Small wheels guide the foot of a sliding, curved door in a hotel robot; 6,000 are used a year. Each one turns on a steel pin, 5 mm in diameter with 5.8 mm between the door's rack above and the pin's 7.8 mm head, and runs in an acetal channel 10.3 mm wide, on one wall at a time. The door moves at about 0.12 m/s and presses a wheel sideways with up to 105 N. It opens beside a waiting guest, often at night, so it should be quiet, and nobody will grease it.

Dry, quiet running on steel points to acetal. A plain ring is enough: at 0.12 m/s the wheel turns four times a second, and 105 N on the 5 mm pin, over the 4.9 mm of bore between the countersinks, is 4.3 MPa, which the plastic bears without a ball bearing. The bore slides at 0.06 m/s, which makes 0.26 MPa·m/s, more than the 0.1 or so that dry acetal stands in steady running. But the door runs for only about 4 s at a time: at a friction of 0.3 that is under 8 J, which warms the ring by some 12 °C at most.

The outside is 10 mm, 0.3 mm less than the channel, so the ring rolls on one wall without rubbing on the other. The bore is 5.1 mm, for 0.1 mm of play on the pin. The length of 5.5 mm leaves 0.3 mm between rack and head, so the ring can't jam.

It is turned from rod, which gives a round rim with no parting line or gate mark to tick as it rolls. Chamfers of 0.4 mm outside keep the edges from catching on the channel, and a small countersink clears the root of the pin's head.

CAD program (CadQuery, mm):

```python
"""Roller."""

import cadquery as cq

ROLLER_D = 10
ROLLER_H = 5.5
PIN_D = 5
MOUTH = 0.3  # chamfer at the mouth of a hole

result = (
    cq.Workplane("XY")
    .circle(ROLLER_D / 2)
    .extrude(ROLLER_H)
    .edges("%CIRCLE")
    .chamfer(0.4)
    .faces(">Z")
    .workplane()
    .hole(PIN_D + 0.1)
    .edges("%CIRCLE")
    .edges(cq.selectors.RadiusNthSelector(0))
    .chamfer(MOUTH)
)
```
